Dust and splashes must stay out where a plastic cap closes the end of a robot joint; the arm is to reach IP54.

The joint's end is 176 mm in diameter. Its outer 3 mm is cast aluminium. Inside that lies a flush metal plate of 169.6 mm, with a 0.2 mm gap round it. The cap has the same 176 mm outside and a 3 mm wall.

Only three M4 screws hold the cap, on a 160 mm circle, 120° apart. Round each, the cap has a foot up to 6.8 mm across that stands on the metal plate and holds the cap 1 mm off it. The cap is thin and must not bow between the screws. It comes off for service now and then. Indoor temperatures, 600 a year.

Three screws on a 540 mm circumference cannot press a solid rubber ring evenly; the cap would lift between them. A soft closed-cell EPDM foam can be squeezed by a light cap. I take 1.5 mm sheet, which the feet stop at 1 mm, a third of its thickness, however hard the screws are turned.

The ring runs from 168 to 175.6 mm diameter. It stays 0.2 mm inside the joint's outline, so only a thin line of it shows in the 1 mm gap under the cap, and reaches 1 mm inside the cap's wall, so the wall still presses on foam if the cap sits a little off centre.

A band 3.8 mm wide is floppy to handle. Three eyes, 13.2 mm across with 7.2 mm holes, slip over the cap's feet and hold it in place while the cap is fitted. They also seal round the screws.

Everything is one flat outline, so a steel-rule die cuts it in a single stroke. That tool suits a few hundred pieces a year.

The part in build123d (millimetres):

```python
"""Large cap gasket."""

import math
from dataclasses import dataclass
from build123d import *

@dataclass(frozen=True)
class Socket:
    """The register between two links: a spigot in a bore, held by a ring of countersunk radial screws."""
    d: float
    bore: float
    depth: float
    spigot_wall: float
    screw: int
    screw_length: float
    screws: int
    seat: float  # from the mouth to the screws


@dataclass(frozen=True)
class Reducer:
    """Hollow strain wave unit with its crossed roller bearing; heights count from its flange's seat."""
    size: int
    ratio: int
    torques: tuple  # at 2000 rpm, highest mean, repeated peak
    flange_d: float
    flange_t: float
    pcd: float
    screw: int
    screw_length: float
    body_d: float
    body_depth: float
    out_height: float
    out_d: float
    out_pcd: float
    out_screw: int
    out_screws: int
    dowel: tuple  # in its output: diameter, length
    bore: float
    grams: tuple  # housing, output, input shaft


@dataclass(frozen=True)
class Motor:
    """Frameless 48 V torque motor."""
    d: float
    stack: float
    overhang: float  # of the windings at each end
    rim: float
    gap_d: float
    bore: float
    slots: int
    poles: int
    torque: float
    grams: tuple  # stack, windings, rotor


@dataclass(frozen=True)
class Brake:
    """The case of a spring-applied brake, and the seat with two flats that drives its disc."""
    d: float
    h: float
    pcd: float
    screw: int
    screw_length: float
    seat: float
    flats: float
    grams: float


@dataclass(frozen=True)
class Core:
    """What sits on and round the rotor shaft; base, shoulder and elbow share one set, the wrists the other."""
    name: str
    input_d: float  # reducer's input end
    input_height: float
    input_pcd: float
    input_screw: int
    shaft_bore: float
    journal: float
    bearing_d: float
    wave_strip: float
    ring_seat: float
    ring_d: float
    tube_d: float
    tube_bore: float
    tube_tip: float  # takes the output encoder's ring
    brake: Brake
    pillar_pcd: float
    board_d: float
    board_hole: float
    notch: float  # width of the motor leads' way through the bearing plate
    phase: float  # phase leads and power pair, over their insulation
    wire: float


@dataclass(frozen=True)
class Drive:
    """One size of joint. The drum's axis is z, with the output toward -z; the branch points to +x."""
    name: str
    drum: float
    wall: float
    end: float  # from the branch's axis to the output end
    top: float  # and to the cap
    reach: float  # from the drum's axis to the branch's mouth
    blend: float
    cap: float
    cap_screw: int
    cap_ribs: int
    ring_bore: float  # takes the motor housing
    ring_depth: float
    flange_t: float  # motor housing's flange
    web: float  # output flange under its screws
    out_screw_length: float
    rotor_screw_length: float
    socket: Socket
    reducer: Reducer
    motor: Motor
    core: Core
    brake_torque: float
    rated: float
    peak: float
    speed: float

    # Heights along the drum's axis, from the output to the cap
    collar = property(lambda j: j.output - 2)  # seats on the next link's mouth
    output = property(lambda j: j.seat - j.reducer.out_height)
    seat = property(lambda j: -j.end - j.flange_t)
    input = property(lambda j: j.seat + j.reducer.body_depth + j.core.input_height)
    stack_start = property(lambda j: j.input + j.motor.overhang + 0.5)
    stack_end = property(lambda j: j.stack_start + j.motor.stack)
    rotor_end = property(lambda j: j.stack_end + MAGNET_OVERHANG)
    hub_end = property(lambda j: min(j.rotor_end, j.input + ROTOR_HUB))
    plate = property(lambda j: j.stack_end + j.motor.overhang + 2.5)
    bearing = property(lambda j: j.plate + 1)
    brake = property(lambda j: j.plate + PLATE_T)
    brake_back = property(lambda j: j.brake + j.core.brake.h)
    board = property(lambda j: j.brake_back + BOARD_PILLAR)
    shaft_end = property(lambda j: j.brake_back + 1 + RING_W)
    cooled = property(lambda j: j.board < j.top)  # its cover plate lies in the housing, and takes the board's heat there
    cover_t = property(lambda j: HEAT_PLATE_T if j.cooled else COVER_T)
    cover = property(lambda j: j.top - HEAT_PLATE_T if j.cooled else j.board + BOARD_T + COVER_PILLAR)
    tube_end = property(lambda j: j.brake_back + 2 * READER_H + 1)


MAGNET_OVERHANG = 2
ROTOR_HUB = 34
PLATE_T = 12
READER_H = 10
RING_W = 9
BOARD_PILLAR, COVER_PILLAR, BOARD_T, COVER_T = 25, 12, 1.6, 1.5
HEAT_PLATE_T = 3
CAP_GASKET_T = 1.5
LARGE_CORE = Core("Large", input_d=64, input_height=8, input_pcd=55, input_screw=4, shaft_bore=30, journal=40, bearing_d=52, wave_strip=0.6, ring_seat=36, ring_d=56,
                  tube_d=28, tube_bore=20, tube_tip=24, brake=Brake(104, 18, pcd=94, screw=4, screw_length=25, seat=39.5, flats=37, grams=800),
                  pillar_pcd=92, board_d=112, board_hole=22, notch=14, phase=3.5, wire=4.5)
LARGE = Drive("Large", drum=176, wall=6, end=92, top=90, reach=115, blend=8, cap=24, cap_screw=4, cap_ribs=8,
              ring_bore=148, ring_depth=23, flange_t=6, web=8, out_screw_length=20, rotor_screw_length=40,
              socket=Socket(d=160, bore=146, depth=19, spigot_wall=10, screw=6, screw_length=16, screws=16, seat=10),
              reducer=Reducer(40, 120, (382, 586, 802), flange_d=170, flange_t=14, pcd=158, screw=6, screw_length=30, body_d=140, body_depth=40, out_height=30,
                              out_d=118, out_pcd=100, out_screw=8, out_screws=12, dowel=(6, 16), bore=46, grams=(5100, 1540, 660)),
              motor=Motor(115, 50, 6.5, rim=2.8, gap_d=87, bore=72, slots=24, poles=28, torque=8.2, grams=(1330, 330, 680)),
              core=LARGE_CORE, brake_torque=8, rated=580, peak=800, speed=120)


def polar(radius, angle):
    return radius * math.cos(math.radians(angle)), radius * math.sin(math.radians(angle))


def cap_spots(j):
    return [polar(j.drum / 2 - 1.5 * j.cap_screw - 2, 120 * i) for i in range(3)]


j = LARGE

with BuildPart() as gasket:
    with BuildSketch():
        Circle(j.drum / 2 - 0.2)
        Circle(j.drum / 2 - 4, mode=Mode.SUBTRACT)
        with Locations(*cap_spots(j)):
            Circle(j.cap_screw / 2 + 4.6)
            Circle(j.cap_screw / 2 + 1.6, mode=Mode.SUBTRACT)
    extrude(amount=CAP_GASKET_T)

result = gasket.part
```
